This plate centres a 25 kg chuck on a lathe spindle that turns at up to 4,200 rpm. Distances are forward from the spindle's face; 1,200 are needed a year.

- Spindle, ISO 702-1 A2-6: taper 106.375 mm at the face, 7°7'30" a side, nose 14 mm high. Four M12 bolts on 133.4 mm clamp the chuck through the plate. A 19.05 mm drive button stands on the same circle, 30° from a bolt.
- Chuck body: seat 17 mm forward, in a 170 mm recess 5 mm deep, with three evenly spaced M6 holes on 150 mm, 12 mm deep, one of them midway between two M12 bolts.
- The plate must stay on the chuck when that is off the lathe.
- When the chuck closes empty, a moving ring of 114 mm diameter stops against the plate's front with 34.3 kN.

Two centring surfaces must agree, and one takes wear at every mounting. The plate is therefore a forged ring of 42CrMo4, turned, drilled, hardened and then ground, with taper and face ground together.

The outside is 169.98 mm, 0.02 mm under the recess. The taper runs through the full 17 mm and narrows to about 102 mm. The front face thus reaches inward under the moving ring, which lands on a band about 4 mm wide. That load passes almost straight through to the spindle face.

The bolts have 13 mm clearance holes, as the taper does the centring. The button's pocket is 19.5 mm wide and 8 mm deep.

Three M6 x 20 screws hold the plate to the chuck off the lathe; on the spindle the M12 bolts clamp everything. Their heads are sunk 7 mm from the spindle side, 1 mm below the face, and the screws enter the body by 10 mm.

CAD program (CadQuery, mm):

```python
"""Spindle adapter."""

from math import radians, tan
import cadquery as cq

JAWS = 4
BETWEEN = 180 / JAWS  # degrees from the x axis, which lies along a chuck jaw, to the first M12 bolt hole
LEAD_IN = 1
RECESS_D = 170
RECESS_PLAY = 0.02
ADAPTER_T = 17
TAPER_D, TAPER_ANGLE = 106.375, 7.125
BUTTON_D, BUTTON_DEEP, BUTTON_ANGLE = 19.5, 8, 75  # pocket for the drive button
BOLT_PCD = 133.4
BOLT_HOLE = 13
FIX_COUNT = 3
FIX_PCD = 150
FIX_HOLE, FIX_CBORE, FIX_SEAT = 6.6, 11, 7

rim, small = (RECESS_D - RECESS_PLAY) / 2, TAPER_D / 2 - ADAPTER_T * tan(radians(TAPER_ANGLE))
half = (
    cq.Sketch()
    .polygon([(TAPER_D / 2, 0), (rim, 0), (rim, ADAPTER_T), (small, ADAPTER_T), (TAPER_D / 2, 0)])
    .vertices()
    .chamfer(LEAD_IN)
    .reset()
)
adapter = cq.Workplane("XZ").placeSketch(half).revolve(360, (0, 0, 0), (0, 1, 0))

bolts = (
    cq.Workplane("XY")
    .polarArray(BOLT_PCD / 2, BETWEEN, 360, JAWS)
    .circle(BOLT_HOLE / 2)
    .extrude(ADAPTER_T)
)
button = (
    cq.Workplane("XY")
    .polarArray(BOLT_PCD / 2, BUTTON_ANGLE, 360, 1)
    .circle(BUTTON_D / 2)
    .extrude(BUTTON_DEEP)
)
fixings = (
    cq.Workplane("XY")
    .polarArray(FIX_PCD / 2, 0, 360, FIX_COUNT)
    .circle(FIX_HOLE / 2)
    .extrude(ADAPTER_T)
)
seats = (
    cq.Workplane("XY")
    .polarArray(FIX_PCD / 2, 0, 360, FIX_COUNT)
    .circle(FIX_CBORE / 2)
    .extrude(FIX_SEAT)
)

result = adapter.cut(bolts).cut(button).cut(fixings).cut(seats)
```
